A hose or cable reel on an outdoor washing machine is wound in by a chain from a small gearmotor below it. This part holds the gearmotor on the reel's stand. The datum is the output shaft's axis at mid-adjustment.

- Stand: two horizontal aluminium bands with faces in one vertical plane. The lower band's top edge is 103 mm below the axis, the upper band's bottom edge 102 mm above. Each band is 80 mm high.
- Gearmotor: 6.2 kg, centred 67 mm behind its flange face. The round flange is 110 mm across, with four M8 bolts on an 87 mm circle at 45 degrees. The 18 mm shaft has a 25 mm shoulder and points through the part toward the chain.
- The gearmotor must move 7 mm up and down to set the chain.
- Chain pull: 262 N, upward, 65 mm in front of the flange face.
- An M6 earth stud needs a place clear of the flange.
- Wet, outdoors. 60 a year.

The part bridges a 205 mm gap and lets a motor slide, so a flat plate with slots does it. I laser-cut it from 5 mm 5052 sheet, which welds to the aluminium bands and stands the weather bare.

At 256 mm high it laps each band by about 25 mm for the welds. At 140 mm wide it leaves 15 mm beside the flange.

The four bolt slots are 9 × 23 mm, which gives M8 bolts 7 mm each way. The middle window is 30 × 44 mm, so the 25 mm shoulder clears it over the whole stroke.

Chain pull and motor weight bend the plate the same way: 262 N × 65 mm + 61 N × 67 mm = 21 N m, half of it to each band. Beside the middle window 110 mm of width is left: 10,500 / (110 × 5² / 6) = 23 MPa, which is low for this sheet. The 6 mm stud hole sits 96 mm from the axis, well outside the flange.

The part in FreeCAD (millimetres):

```python
"""Motor plate. The origin is the shaft's axis on the flange's side; y points down on the stand, so the stud hole lies above the axis, and z points toward the chain."""

import math

import FreeCAD as App
import Part
from FreeCAD import Vector

MOTOR_PLATE, REEL_TAKE_UP = 5, 7  # the gearmotor slides so far up and down, and its weight draws the chain tight
FLANGE_BOLT_R = 43.5
OUTPUT_HOLE = 40
EARTH_AT = {"back": (160, 205), "floor": (105, 180), "door": (-110, 0), "frame": (50, -82), "cradle": (262, 118)}  # each stud on its plate


def round_about(radius, count, start=45):
    return [App.Rotation(Vector(0, 0, 1), start + k * 360 / count).multVec(Vector(radius, 0, 0)) for k in range(count)]


def rounded_block(x, y, width, height, radius, thickness):
    dx, dy = width / 2 - radius, height / 2 - radius
    arcs = []
    for k, (sx, sy) in enumerate([(1, 1), (-1, 1), (-1, -1), (1, -1)]):
        circle = Part.Circle(Vector(x + sx * dx, y + sy * dy, 0), Vector(0, 0, 1), radius)
        arcs.append(Part.ArcOfCircle(circle, k * math.pi / 2, (k + 1) * math.pi / 2))
    edges = []
    for arc, following in zip(arcs, arcs[1:] + arcs[:1]):
        edges.append(arc.toShape())
        edges.append(Part.LineSegment(arc.EndPoint, following.StartPoint).toShape())
    return Part.Face(Part.Wire(edges)).extrude(Vector(0, 0, thickness))


def plate(thickness, outline, holes=(), windows=(), corner=3):
    """A cut plate on z = 0. outline: (width, height); holes: (x, y, d); windows: (x, y, width, height, corner radius)."""
    part = rounded_block(0, 0, *outline, corner, thickness)
    for x, y, d in holes:
        part = part.cut(Part.makeCylinder(d / 2, thickness, Vector(x, y, 0)))
    for x, y, width, height, radius in windows:
        part = part.cut(rounded_block(x, y, width, height, radius, thickness))
    return part


def motor_holes(x=0, y=0):
    return [(x, y, OUTPUT_HOLE)] + [(x + p.x, y + p.y, 9) for p in round_about(FLANGE_BOLT_R, 4)]


slots = [(x, y, d, d + 2 * REEL_TAKE_UP, d / 2 - 0.1) for x, y, d in [(0, 0, OUTPUT_HOLE - 10)] + motor_holes()[1:]]

result = plate(MOTOR_PLATE, (140, 256), [(*EARTH_AT["frame"], 6)], slots)
Part.show(result)
```
